- Clamps a plastic spray barrel to the front plate of its housing. 100 a year.
- Datum: the plate's face, on the barrel's axis, in mm.
- The barrel is 95 across at its root, with a flange 116 across and 3.2 thick. A flat on the flange carries a moulding mark.
- A 1 mm solid rubber gasket, 91 across inside and 116 outside, lies under the flange and should be squeezed to 0.8.
- The plate is an octagon, 170 across flats, with M4 threads on a 134 circle, four at 90°.
- The barrel reaches 302 forward. Somebody may lean on its end with 100 N.
- The front should have nothing that catches hoses.
- Mist, disinfectant and washing.

The plastic flange shouldn't take the screws' force, or it would creep and the joint would loosen. The ring is therefore meant to sit metal to metal on the plate. A recess 4.0 mm deep holds the flange and the squeezed gasket, 3.2 + 0.8, so once the ring is down, the squeeze is the same however hard the screws are tightened.

With a gasket 91 across inside, as in the brief, the ring doesn't get down. Solid rubber 12.5 mm wide and 1 mm thick can hardly bulge, and takes 10 N/mm² or more to lose a fifth of its thickness. Over 4060 mm² that is about 40 kN, and four M4 screws give about 10 kN, so the flange would carry their force after all. The gasket's designer is therefore asked to cut it 3 mm wide, 110 across inside and 116 outside, in soft rubber of about 50 Shore A. It then needs about 2 N/mm² over 1065 mm², or 2 kN, which leaves about 8 kN to hold the ring on the plate. It is still 1 mm thick and squeezed to 0.8, so it suits the same recess.

A push of 100 N at 302 mm gives 30 N·m. Shared over four screws and tipping about the ring's edge, the worst one takes about 135 N, which is little for M4. A 3 mm lip overlaps the flange by 9.5 mm, a little less at the flat.

The recess is 116.6 across, which centres the barrel and clears the mark on the flat. The ring is 152 across and 7 thick, so countersunk screws lie flush and catch no hoses.

Its stepped section rules out plain cut sheet. It is turned from 6061 tube, which wastes less than solid bar, and anodised against disinfectant.

The part in FreeCAD (millimetres):

```python
"""Barrel ring."""

import FreeCAD as App
import Part
from FreeCAD import Vector
from math import cos, radians, sin

SQUEEZED = 0.8  # what is left of a flat gasket's thickness
BARREL_ROOT = 95
Z = Vector(0, 0, 1)
CLEAR = {3: 3.4, 4: 4.5, 5: 5.5, 6: 6.6, 8: 9, 10: 11}


def circle_of(d, count, start=0):
    return [(d / 2 * cos(a := radians(start + 360 * k / count)), d / 2 * sin(a)) for k in range(count)]


def turn(section):
    """Revolves a section of (r, z) about z."""
    points = [Vector(r, 0, z) for r, z in section]
    face = Part.Face(Part.makePolygon(points + points[:1]))
    return face.revolve(Vector(0, 0, 0), Z, 360)


RING_SCREWS = circle_of(134, 4, 90)
BARREL_FLANGE = (116, 3.2)
BARREL_GASKET = 1  # it keeps the barrel's flange tight under the ring
RING_H, RING_RECESS = 7, BARREL_FLANGE[1] + SQUEEZED * BARREL_GASKET
BARREL_RING = [
    (BARREL_FLANGE[0] / 2 + 0.3, 0),
    (76, 0),
    (76, RING_H - 1),
    (76 - 1, RING_H),
    (BARREL_ROOT / 2 + 1 + 0.5, RING_H),
    (BARREL_ROOT / 2 + 1, RING_H - 0.5),
    (BARREL_ROOT / 2 + 1, RING_RECESS),
    (BARREL_FLANGE[0] / 2 + 0.3, RING_RECESS),
]

part = turn(BARREL_RING)

# clearance holes, countersunk from the top for M4 screws
size = 4
r = CLEAR[size] / 2
head = 1.12 * size
sink = head - r
for x, y in RING_SCREWS:
    part = part.cut(Part.makeCylinder(r, RING_H + 2, Vector(x, y, -1)))
    part = part.cut(Part.makeCone(r, head, sink, Vector(x, y, RING_H - sink)))

result = part
Part.show(result)
```
